A plate of liquid samples moves above a circuit board in our sampler. The board's rear is sheltered by an aluminium deck; its front half, with the sockets, is not. Please design the protection for that half.

Datum: x from the board's middle, y to the rear from the deck's front edge, z up from the base plate.

- Board: x = -65 to 65, y = -58 to 38, top face at z = 9.6. Plugs and bent leads need 26 mm above it; the leads leave at the sides and under the deck.
- Deck: top at z = 36, with M3 threads at x = -44 and 6, y = 4.
- Housing wall in front: y = -63. A post begins at x = 70.
- Moving parts pass above z = 74.
- A cable clip with a 12 x 14 mm foot will be stuck on top at x = 23, y = -18.

It must come off for access to the plugs. Drips may contain salt or dilute bleach. 300 a year.

Drips come from above and the leads leave sideways or to the rear, so a roof with a front apron is enough once its lap on the deck is sealed, and the ends stay open. I make it from 1.5 mm 5052 aluminium, which bends well, and coat it with epoxy powder once it is bent and drilled. Anodising would stand the salt but not bleach, which is alkaline, and drips that run down the apron can't be wiped off, as only 2 mm lie between it and the housing.

The sheet lies on the deck and overlaps it by 8 mm, where two M3 screws hold it. Metal on metal, this lap is not tight: liquid on the deck creeps under the sheet and past the screws, and drips on to the board. I therefore seal it with a 2 mm bead of neutral silicone along the sheet's rear edge and both ends of the lap, and put some under the screw heads; the bead is cut to take the cover off, and renewed afterwards. As the sheet lies on the deck, its underside is at z = 36, 26.4 mm above the board, which gives the plugs their room. It reaches 4 mm past each end of the board and stays 1 mm short of the post.

The front is bent down at y = -61, between board and housing. The apron ends 1 mm above the base plate, so liquid runs off in front of the board. The top is flat and takes the cable clip.

The part in CadQuery (millimetres):

```python
"""Splash cover. Its front is bent down past the board's edge. The brief's datum lies at (172, -62, 10) here.

Coated with epoxy powder; silicone seals its lap on the deck and its screw heads.
"""

import cadquery as cq

CLEAR = {3: 3.4}  # ISO 273, medium


def about(middle, size):
    return middle - size / 2, middle + size / 2


BASE_Z = (4, 10)
MOTION_BOARD = (130, 96)
MOTION_BOARD_AT = (172, -72)
BED_T, STAGE_RISE = 6, 30
STAGE_Z = BASE_Z[1] + STAGE_RISE + BED_T
STAGE_FRONT = -62
COVER_T, COVER_LAP, COVER_SEAT = 1.5, 4, 8
COVER_X = about(MOTION_BOARD_AT[0], MOTION_BOARD[0] + 2 * COVER_LAP)
COVER_Y = (MOTION_BOARD_AT[1] - MOTION_BOARD[1] / 2 - 3, STAGE_FRONT + COVER_SEAT)
SPLASH_SCREWS = [(x, STAGE_FRONT + COVER_SEAT / 2) for x in (128, 178)]

front, back = COVER_Y[0] + 2 * COVER_T, COVER_Y[1]
bottom = BASE_Z[1] + 1

cover = (
    cq.Workplane("YZ", origin=(COVER_X[0], 0, 0))
    .moveTo(back, STAGE_Z)
    .lineTo(front, STAGE_Z)
    .tangentArcPoint((front - COVER_T, STAGE_Z - COVER_T), relative=False)
    .lineTo(front - COVER_T, bottom)
    .lineTo(COVER_Y[0], bottom)
    .lineTo(COVER_Y[0], STAGE_Z - COVER_T)
    .tangentArcPoint((front, STAGE_Z + COVER_T), relative=False)
    .lineTo(back, STAGE_Z + COVER_T)
    .close()
    .extrude(COVER_X[1] - COVER_X[0])
    .edges("|Z and >Y")
    .fillet(3)
    .faces(">Z")
    .workplane(origin=(0, 0, 0))
    .pushPoints(SPLASH_SCREWS)
    .hole(CLEAR[3], COVER_T)
)

result = cover
```
